A drone's payload carriage slides along two rails for trim, and is then fixed by hand. One of these parts joins the carriage to each rail.

Datum: the rail's axis.
- Rail: round tube of phenolic laminate, 12 mm, tolerance 0 to -0.1 mm, wall 2 mm.
- The carriage plate is 3 mm thick and its top lies 13 mm below the datum. It has two 3.4 mm holes 7 mm inboard, 26 mm apart along the rail, and one 4.5 mm hole 10.5 mm outboard, midway between them.
- The battery tray's underside lies 12 mm above the datum.
- Up to 40 mm of rail may be taken up, or travel is lost.
- Load: 100 N down on each part, half of a 200 N payload. The carriage must not slide. The load also tips the part round the rail; it must resist at least 2 N m, and the carriage plate takes the rest.
- It is loosened and tightened from below without tools, and must not come off the rail when loose.
- 120 a year.

Fingers can't pull much on a screw, so the clamp has to be soft where it closes. It is milled from 6061-T6 as one block, 40 mm long, with a 12.05 mm reamed bore. The bore surrounds the rail, so a loose clamp still hangs on it.

A 1.5 mm slit opens the outboard side. Above the rail the metal is only a 1.5 mm band, which an M4 wing screw draws down from below. The screw passes the plate and the lower jaw freely and threads into the upper jaw. About 600 N there, 17 mm from the band's root, presses on the rail at 7 mm with up to 1.5 kN, less what bends the band. Friction on both jaws is then some 400 N, several times what sliding asks, and at 6 mm radius it resists tipping with 2.4 N m. The rail is hollow: if 1.5 kN met it along two lines 40 mm long, its wall would bend with about 90 MPa, near the strength of a plain phenolic laminate. The close bore spreads the load, but a clamp should first be drawn tight on an offcut of the rail, to see that it doesn't crack.

Below the rail the block stays solid, 13 mm down to the plate, with two M3 threads. The top lies 7.5 mm above the rail's axis, which leaves 4.5 mm under the tray.

CAD program (CadQuery, mm):

```python
"""Rail clamp."""

import math
import cadquery as cq

PITCH = {2: 0.4, 2.5: 0.45, 3: 0.5, 4: 0.7, 5: 0.8, 6.35: 1.27, 8: 1.25, 10: 1, 12: 1}
CLEAR = {2: 2.4, 2.5: 2.9, 3: 3.4, 4: 4.5, 5: 5.5, 6.35: 6.8, 8: 8.6, 12: 12.5}
LEAD_IN = 0.5
SLIP = 0.05  # play of a clamp before it is drawn shut
SLIT = 1.5
RAIL_D = 12
RAIL_CLAMP_L, RAIL_CLAMP_DROP, RAIL_PINCH, RAIL_BOLTS = 40, 13, 10.5, [(-7, 13), (-7, -13)]
RAIL_JAW, RAIL_JAW_SLOPE = 1.5, 65  # the clamp's upper jaw is a thin band round the rail, which a wing screw draws shut by hand


def tapped(body, places, size, depth):
    """A blind tapped hole, sunk at the current places."""
    thread = places.circle(size / 2).extrude(depth)
    drill = places.circle((size - PITCH[size]) / 2).extrude(depth + 2 * PITCH[size])
    return body.cut(thread).cut(drill)


def bored(body, places, diameter, depth):
    """A bore with a lead-in at each mouth, sunk at the current places."""
    return (
        body.cut(places.circle(diameter / 2).extrude(depth))
        .edges("%CIRCLE")
        .filter(lambda e: abs(e.radius() - diameter / 2) < 0.001)
        .chamfer(LEAD_IN)
    )


top, inner, outer, slope = RAIL_D / 2 + RAIL_JAW, -11, RAIL_PINCH + 5, math.radians(RAIL_JAW_SLOPE)
crown = -top * math.tan(slope / 2)
clamp = (
    cq.Workplane("XZ")
    .polyline([
        (inner, -RAIL_CLAMP_DROP),
        (outer, -RAIL_CLAMP_DROP),
        (outer, top),
        (crown, top),
        (inner, top - (crown - inner) * math.tan(slope)),
    ])
    .close()
    .extrude(RAIL_CLAMP_L / 2, both=True)
    .edges("|Y")
    .filter(lambda e: abs(e.Center().x - crown) > 0.01)
    .fillet(1.5)
    .edges("|Y")
    .filter(lambda e: abs(e.Center().x - crown) < 0.01)
    .fillet(top)
)
clamp = bored(clamp, cq.Workplane("XZ", origin=(0, RAIL_CLAMP_L / 2, 0)), RAIL_D + SLIP, RAIL_CLAMP_L)

pinch = cq.Workplane("XY", origin=(RAIL_PINCH, 0, 0))
clamp = (
    clamp.cut(pinch.circle(CLEAR[4] / 2).extrude(-RAIL_CLAMP_DROP))
    .cut(pinch.circle(2).extrude(top))
    .cut(pinch.box(2 * RAIL_PINCH, RAIL_CLAMP_L, SLIT))
)
clamp = tapped(clamp, cq.Workplane("XY", origin=(0, 0, -RAIL_CLAMP_DROP)).pushPoints(RAIL_BOLTS), 3, 6.5)

result = clamp
```
